Power seats are often run until they stop. At each end of a travelling steel carriage, a soft stop has to take that. The carriage's end wall is 1.5 mm thick, with a 14 mm eye on the axis of an 11 mm lead screw that turns inside it; behind the wall there is a round space 15.2 mm across and 0.8 mm deep. The stop meets a flat cover at one end of the stroke and a 21 mm nut flange at the other, at up to 17 mm/s on 12 V, and is then squeezed with 2.5 kN for some seconds. It must go on without tools or fasteners and stand no more than 10 mm off the wall, since its length is lost from the stroke. Grease from the screw reaches it. 400,000 a year.

Grease rules out natural rubber, so it is NBR, compression moulded, and at 90 Shore A because the load is high for so small a ring.

I use the flange's full 21 mm outside, and a bore of 11.8 mm that clears the turning screw by 0.4 mm all round. With the outer edges rounded by 0.8 mm, the first contact face is 186 mm², so 2.5 kN presses it with 13 MPa. A thinner ring would have less rubber to give way; at 8.5 mm long I expect it to shorten by about a third, which is to be tested.

A 14 mm neck fills the eye and centres the ring. Behind the wall a barb widens to 15 mm and tapers to its end, so the bumper snaps in by hand and can also be stripped from its mould. The barb is 1 mm long, a little more than the space behind the wall, so it is pressed lightly and can't rattle.

The part in CadQuery (millimetres):

```python
"""Bumper. z = 0 lies on the cage's end; the barbed neck snaps through its eye."""

import cadquery as cq

CAGE_T = 1.5
EYE_D = 14
BUFFER_T = 1
BUMPER_D, BUMPER_L, BUMPER_BORE = 21, 8.5, 11.8

bore, neck = BUMPER_BORE / 2, EYE_D / 2
bumper = (
    cq.Workplane("XZ")
    .polyline([
        (bore, BUMPER_L),
        (BUMPER_D / 2, BUMPER_L),
        (BUMPER_D / 2, 0),
        (neck, 0),
        (neck, -CAGE_T),
        (neck + 0.5, -CAGE_T),
        (neck + 0.5, -CAGE_T - 0.3),
        (neck - 0.2, -CAGE_T - BUFFER_T),
        (bore, -CAGE_T - BUFFER_T),
    ])
    .close()
    .revolve(360, (0, 0, 0), (0, 1, 0))
    .edges(cq.selectors.RadiusNthSelector(-1))
    .fillet(0.8)
)

result = bumper
```
